A cleaning robot drags a curved squeegee that swings ±20° about a vertical pin. Design its backbone plate, with x measured back from the pin and y to each side. Two rubber blades lie on upright faces that bow backwards: the rear one has a radius of 554 mm and its apex at x 187, the front one 634 mm and x 145. Steel strips 4 mm thick will be welded below, flush with both edges. A towing arm is held on top by two M6 knobs at x 154, y ±110. Guide rollers 76 mm across stand on M6 screws at x 50, y ±350, and they must meet a wall before any steel does. A 40 mm suction tube stands on top at x 166, y 0. A roller can be dragged back with 300 N before the arm lets go. Wet floor; 60 a year.

The two blade faces already draw most of the outline, so the plate is a crescent whose edges continue them. It is 42 mm wide in the middle. I make it from 6 mm stainless 304, laser-cut flat.

Thickness comes from the threads. The knobs and roller screws go straight into the plate, and 6 mm gives an M6 thread one diameter of grip without welded nuts.

The worst bending is at the knobs, 240 mm from a roller: 300 × 240 = 72,000 N mm. The plate is 40.6 mm wide there, so the stress is about 44 MPa even without the strips below.

The ends stop at about y ±374. Over the whole swing the steel, strips included, then stays about 11 mm or more inside the rollers' outer edge.

The suction hole is 32 mm, although the tube is wider. The welded strips leave only 34 mm between them at that point, and the remaining rim gives the tube a seat to weld to.

The part in build123d (millimetres):

```python
"""Squeegee plate."""

import math
from functools import cache
from build123d import *

BAR_T = 6
REAR_ARC, FRONT_ARC = (187, 554), (145, 634)  # apex and radius of the faces that the blades lie on
ROLLER_AT = (50, 350)
KNOB_AT = (154, 110)
PORT_X = 166
CUT, SIDES = Mode.SUBTRACT, (-1, 1)


def polar(r, angle):
    return r * math.cos(math.radians(angle)), r * math.sin(math.radians(angle))


def circles(d, points, mode=CUT):
    with Locations(*points):
        Circle(d / 2, mode=mode)


REAR_CENTRE, FRONT_CENTRE = REAR_ARC[0] - REAR_ARC[1], FRONT_ARC[0] - FRONT_ARC[1]
REAR_SPAN = 42.5
FRONT_SPAN = 35.6


@cache
def make_squeegee_plate():
    rear, front = (Vector(c, 0) + Vector(polar(arc[1], a)) for c, arc, a in ((REAR_CENTRE, REAR_ARC, REAR_SPAN), (FRONT_CENTRE, FRONT_ARC, FRONT_SPAN)))
    with BuildPart() as plate:
        with BuildSketch():
            with BuildLine():
                ThreePointArc((rear.X, -rear.Y), (REAR_ARC[0], 0), rear)
                Line(rear, front)
                ThreePointArc(front, (FRONT_ARC[0], 0), (front.X, -front.Y))
                Line((front.X, -front.Y), (rear.X, -rear.Y))
            make_face()
            circles(32, [(PORT_X, 0)])
            circles(6, [(KNOB_AT[0], s * KNOB_AT[1]) for s in SIDES])
            circles(6, [(ROLLER_AT[0], s * ROLLER_AT[1]) for s in SIDES])
        extrude(amount=BAR_T)
    return plate.part


result = make_squeegee_plate()
```
